In the closed gearcase on each side of a toy car, five of these gears pass the drive along to the front and rear wheels, at about 90 rpm and up to 0.3 N m. Each turns on a fixed 2 mm steel pin and meshes on both sides with 40-tooth gears of module 0.8 and 20° pressure angle at 32 mm centres; the middle one is also driven by a 9-tooth pinion, and all the teeth lie in a layer 5 mm wide. Taking the inner bearing boss as zero, the outer boss stands at 5.4 mm, both being about 4 mm across; the gears are greased once for life, and 200,000 are needed a year.

Equal neighbours at 32 mm centres fix the gear: 32/0.8 = 40 teeth. At 0.3 N m the tooth force is 0.3/0.016 = 19 N. Over a width of 5 mm, with a form factor of 0.39, that bends the root with 19/(5 × 0.8 × 0.39) = 12 MPa, well within acetal. Acetal also runs on a steel pin without a bush. For 200,000 a year I mould it.

A solid disc 5 mm thick would shrink unevenly and pull the teeth out of round. So I core both sides by 1.6 mm, which leaves a web of 1.8 mm, a rim of 1.8 mm under the teeth and a hub wall of 1.6 mm, all nearly equal. The web lies in the middle, so the gear is the same both ways round and can't be put in wrongly.

The bore is 2.12 mm, chamfered at both ends. The hub keeps the full width of 5 mm, of which 4.5 mm between the chamfers bear on the pin, with 0.2 mm of play to each boss. The teeth are thinned by 0.1 mm for backlash.

The model, in CadQuery:

```python
"""Idler. Its axis is z, which runs outward; the face of the inner bearing boss lies at z = 32.1."""

import math
import cadquery as cq

RUN = 0.12
PIN = 2.0
PIN_BORE = PIN + RUN
COARSE = 0.8
PRESSURE, THINNING = 20, 0.13  # every tooth is thinned by so many modules
ROW_Z = 40
ROW_FROM = 32.3
ROW_TO = 37.3


def polar(radius, degrees):
    return radius * math.cos(math.radians(degrees)), radius * math.sin(math.radians(degrees))


def turned(profile):
    """A profile of corners (radius, z), revolved about the z axis."""
    return cq.Workplane("XZ").polyline(profile).close().revolve(360, (0, 0, 0), (0, 1, 0))


def teeth(module, count, z0, z1):
    """An involute spur wheel with fully rounded roots and a tooth on +x."""
    angle = math.radians(PRESSURE)
    pitch = module * count / 2
    base, root, tip = pitch * math.cos(angle), pitch - module * 1.25, pitch + module

    def half(radius):
        roll = math.acos(min(base / radius, 1))
        return math.degrees((math.pi / 2 - THINNING) / count + math.tan(angle) - angle - math.tan(roll) + roll)

    def at(radius, side, tooth):
        return polar(radius, 360 * tooth / count + side * half(radius))

    low = max(base, root + 0.4 * module)
    middle = 0.55 * low + 0.45 * tip
    wheel = cq.Workplane("XY", origin=(0, 0, z0)).moveTo(*at(low, -1, 0))
    for k in range(count):
        wheel = (
            wheel.threePointArc(at(middle, -1, k), at(tip, -1, k))
            .lineTo(*at(tip, 1, k))
            .threePointArc(at(middle, 1, k), at(low, 1, k))
            .threePointArc(at(root, 0, k + 0.5), at(low, -1, k + 1))
        )
    return wheel.close().extrude(z1 - z0)


def dish(inner, outer, face, floor):
    """The ring-shaped pocket that cores a wheel out to a web."""
    return turned([(inner, face), (outer, face), (outer - 0.2, floor), (inner + 0.2, floor)])


def bore(d, z0, z1):
    """A running bore, chamfered at both ends."""
    return turned([(0, z0), (d / 2 + 0.25, z0), (d / 2, z0 + 0.25), (d / 2, z1 - 0.25), (d / 2 + 0.25, z1), (0, z1)])


web = (ROW_FROM + ROW_TO) / 2

result = (
    teeth(COARSE, ROW_Z, ROW_FROM, ROW_TO)
    .cut(dish(2.7, 13.2, ROW_TO, web + 0.9))
    .cut(dish(2.7, 13.2, ROW_FROM, web - 0.9))
    .cut(bore(PIN_BORE, ROW_FROM, ROW_TO))
)
```
